480 a year are needed of the part that receives a vacuum cup's stem on a glazing robot. It is welded to the side of a square steel sleeve, 45 mm deep from front to back, that slides on an upright bar. The stem's stud is 24.8 mm in diameter and 45 mm long, with a 2.5 mm fillet at its root, where a 35 mm shoulder must seat 10 mm ahead of the sleeve's front. A 4 mm clip wire, which has to run parallel to the sleeve, crosses the stud 26 mm from that shoulder. An upright pane loads the mouth with 284 N m, and with 568 if half the cups lose vacuum. Stems are changed by hand, outdoors.

The stud needs a round, close bore and a square seat for its shoulder, so this is a turned part. S355 is strong enough and welds to the sleeve.

The bore is 25 mm, which leaves 0.2 mm for changing stems by hand. Welding to the sleeve can draw it in by as much, so a 25 mm reamer must go through it afterwards. Outside it is 35 mm, the same as the shoulder, with 5 mm of wall. The length of 55 mm covers the sleeve's full 45 mm for the weld and the 10 mm by which the mouth stands ahead.

At worst, 568 N m acts on the stud's 45 mm as two forces about 30 mm apart, 19 kN each. Spread over 22 × 25 mm that is 34 MPa.

A 2.5 mm chamfer inside the mouth clears the stud's fillet; without it the shoulder wouldn't seat. The clip's 4.5 mm cross hole lies 26 mm in.

The part in CadQuery (millimetres):

```python
"""Cup socket, drawn with its mouth up at z = 0; y, here called AHEAD, runs along the sleeve."""

import cadquery as cq

CLIP_WIRE = 4
STEM_D = 35
SOCKET_LONG = 55
SOCKET_BORE = 25
STUD_FILLET = 2.5
CLIP_HOLE_IN = 26
RIGHT = (1, 0, 0)
AHEAD = (0, 1, 0)

socket = (
    cq.Workplane("XY")
    .circle(STEM_D / 2)
    .circle(SOCKET_BORE / 2)
    .extrude(-SOCKET_LONG)
    .faces(">Z")
    .edges(cq.selectors.RadiusNthSelector(0))
    .chamfer(STUD_FILLET)
)

clip_hole = (
    cq.Workplane(cq.Plane((0, 0, -CLIP_HOLE_IN), RIGHT, AHEAD))
    .circle((CLIP_WIRE + 0.5) / 2)
    .extrude(STEM_D, both=True)
)

result = socket.cut(clip_hole)
```
